Most of a crawler's switchgear sits on one tray, wired on the bench if need be and lowered through a hatch 148 mm wide. Datum: hull centre, x forward. Posts with M5 threads stand at x = 2 and 260, y = ±42. There is room from x = −40 to 286.

Arrange these, all but the last with M3 × 8 screws through 3.5 mm feet (foot size; holes from its middle):
- motor driver 63 × 65; ±27, ±28
- auger driver 50 × 50; (−20, −20), (20, 20)
- contactor 34 × 60; ±25 lengthwise
- main fuse 20 × 64; ±27
- two fuse pairs 14 × 68; ±30
- receiver 22 × 48; ±20
- tilt sensor 40 × 18; ±16
- control board 124 × 100, on standoffs 10 mm high with 5 mm studs; ±57, ±45

The drivers give off heat, and the hull has no fan. 30 a year.

One flat aluminium plate carries the modules and spreads the drivers' heat. It is laser-cut, and its M3 holes are then drilled and tapped on the mill.

It measures 280 × 144 mm, which passes the hatch with 2 mm a side, and runs from x = −12 to 268. The thickness is 5 mm: an M3 × 8 through a 3.5 mm foot then has 4.5 mm of thread, nine turns, and needs no nut below, where no hand could reach. The standoffs' 5 mm studs just fill it.

The control board takes the front, centred at x = 188, with the tilt sensor beside it at (200, 61). The power parts share the rear: motor driver at (65, 36), contactor at (44, −40) and auger driver at (92, −40), with the fuses between and beside them, so the heavy cables stay short. There are 22 tapped holes in all, and four 5.5 mm holes for the posts.

The part in CadQuery (millimetres):

```python
"""Board plate."""

import cadquery as cq

SIDES = (1, -1)
CLEAR = {3: 3.4, 4: 4.5, 5: 5.5, 6: 6.6, 8: 9, 10: 10.5, 12: 13, 16: 16.5}
PILLARS = [(x, y) for x in (2, 260) for y in (-42, 42)]
SHELF_X, SHELF_W, SHELF_T = (-12, 268), 144, 5
BOARD_AT = (188, 0)
BOARD_L = 124
BOARD_W = 100
BOARD_HOLES = [(x * (BOARD_L / 2 - 5), y * (BOARD_W / 2 - 5)) for x in SIDES for y in SIDES]
SHELF_MODULES = {  # middle on the shelf, screw holes from there
    "track driver": ((65, 36), [(x, y) for x in (-27, 27) for y in (-28, 28)]),
    "motor fuses": ((108, 36), [(0, -30), (0, 30)]),
    "auger driver": ((92, -40), [(-20, -20), (20, 20)]),
    "contactor": ((44, -40), [(0, -25), (0, 25)]),
    "fuse holder": ((22, 36), [(0, -27), (0, 27)]),
    "branch fuses": ((19, -33), [(0, -30), (0, 30)]),
    "receiver": ((0, -2), [(0, -20), (0, 20)]),
    "tilt sensor": ((200, 61), [(-16, 0), (16, 0)]),
}
SHELF_TAPS = [(x + a, y + b) for (x, y), holes in [*SHELF_MODULES.values(), (BOARD_AT, BOARD_HOLES)] for a, b in holes]

plate = (
    cq.Workplane("XY", origin=(sum(SHELF_X) / 2, 0, 0))
    .box(SHELF_X[1] - SHELF_X[0], SHELF_W, SHELF_T, centered=(True, True, False))
    .edges("|Z")
    .fillet(6)
    .faces(">Z")
    .workplane(origin=(0, 0, 0))
    .pushPoints(PILLARS)
    .hole(CLEAR[5])
    .faces(">Z")
    .workplane(origin=(0, 0, 0))
    .pushPoints(SHELF_TAPS)
    .hole(3)
)

result = plate
```
